- Props up the outer long side of a coil bobbin in a guitar pickup, so that the bobbin lies level.
- Datum: the baseplate's upper face, z = 0; y is measured outward from the pickup's centre line.
- The bobbin's inner side rests on a magnet 3.2 mm thick. Its underside is flat, reaches y = 12.2 and is straight for 51 mm of its length.
- Poles stand inboard, out to y = 8.05. The baseplate's flat ends at y = 10.8, where a bend begins.
- Carries about 30 N when a hand leans on the pickup.
- Must be neither magnetic nor conducting. It sees wax at about 60 C, and the cover is soldered close by.
- Nothing may rattle.
- 12,000 a year, two in each pickup.

This is a plain bar whose one exact size is its thickness, 3.2 mm, the same as the magnet's. If it differed, the bobbin would rock or tilt.

Between the poles and the bend there is 2.75 mm of flat. A width of 2.4 mm centred at y = 9.5 leaves 0.25 mm to the poles and 0.1 mm to the bend. The length is 52 mm, which supports the whole straight part of the bobbin.

Pressure is no issue: 30 N on 52 x 2.4 mm is 0.24 MPa.

Maple suits the rest. It is not magnetic, does not conduct, takes glue well and does not melt if solder heat reaches it. It is sawn from strip, so it needs no mould.

The part in FreeCAD (millimetres):

```python
"""Spacer, underside on z = 0. Here y = 0 is the bar's own middle, which lies 9.5 mm out from the pickup's centre line."""

import FreeCAD as App
import Part
from FreeCAD import Vector

MAGNET_T = 3.2
SPACER_L = 52
SPACER_W = 2.4
length = SPACER_L
width = SPACER_W
height = MAGNET_T

result = Part.makeBox(length, width, height, Vector(-length / 2, -width / 2, 0))
Part.show(result)
```
